- Joins a rubber tyre to the driven axle of a small toy robot.
- Tyre: 20 mm outside, 14.2 mm bore, 5.6 mm wide. A groove inside it, at mid width, is 1.4 mm wide and 15.4 mm in diameter. The tyre is stretched on without glue and must not walk off.
- Axle: 1.5 mm steel, with a knurl up to 1.7 mm. A shoulder of 2.2 mm diameter sets the inner face; take that face as datum. The axle ends at 6.35 mm.
- Gearbox wall at −0.4 mm; edge of the floor's opening at 5.95 mm.
- When a child leans on the robot and pushes: 12.5 N radially, 9 N along the table and 87 N·mm of torque.
- The lower part of the outer face shows under the body's hem, and should match the body's colour.
- 400,000 a year for 200,000 robots.

The tyre needs some stretch to grip, so the rim is 14.4 mm for a 14.2 mm bore. A rib 0.5 mm high and 1.4 mm wide fills the tyre's groove and keeps it from walking off sideways.

A solid disc 5.6 mm thick would sink and cool slowly. I core it from both faces and leave a 1.2 mm rim, a 1.2 mm web and a 3.6 mm boss. The web lies near the outside, so the visible recess is only 0.6 mm deep, and the deep one faces the gearbox.

The boss keeps the full 5.6 mm of width. That gives the knurl a long seat for the torque and holds the wheel square. Its bore is 1.485 mm, chamfered at both ends.

ABS moulded in the body's colour needs no paint. The mould parts on the middle of the rib and is gated there, so the tyre hides both the line and the scar.

CAD program (FreeCAD, mm):

```python
"""Hub."""

import math
import FreeCAD as App
import Part
from FreeCAD import Vector

WHEEL_W = 5.6
HUB_D = 14.4
HUB_RIB = 0.5
HUB_RIB_W = 1.4
HUB_WEB_Z = 3.8
AXLE_D = 1.5
AXLE_PRESS = 0.015
PLATE_T = 1.2

rim, boss = HUB_D / 2, 1.8
hub = Part.makeCylinder(rim, WHEEL_W)
hub = hub.makeChamfer(0.3, [e for e in hub.Edges if isinstance(e.Curve, Part.Circle)])

# a rib keeps the tyre on
rib = Part.makeCylinder(rim + HUB_RIB, HUB_RIB_W, Vector(0, 0, (WHEEL_W - HUB_RIB_W) / 2))
hub = hub.fuse(rib).removeSplitter()

for mouth, bottom in ((0, HUB_WEB_Z), (WHEEL_W, HUB_WEB_Z + PLATE_T)):
    depth = abs(bottom - mouth)
    lean = depth * math.tan(math.radians(1))
    start, inward = Vector(0, 0, mouth), Vector(0, 0, bottom - mouth)
    outer = Part.makeCone(rim - PLATE_T, rim - PLATE_T - lean, depth, start, inward)
    inner = Part.makeCone(boss, boss + lean, depth, start, inward)
    hub = hub.cut(outer.cut(inner))

hub = hub.cut(Part.makeCylinder((AXLE_D - AXLE_PRESS) / 2, WHEEL_W + 2, Vector(0, 0, -1)))
hub = hub.makeChamfer(0.2, [e for e in hub.Edges
                            if isinstance(e.Curve, Part.Circle) and e.Curve.Radius < AXLE_D / 2])

result = hub
Part.show(result)
```
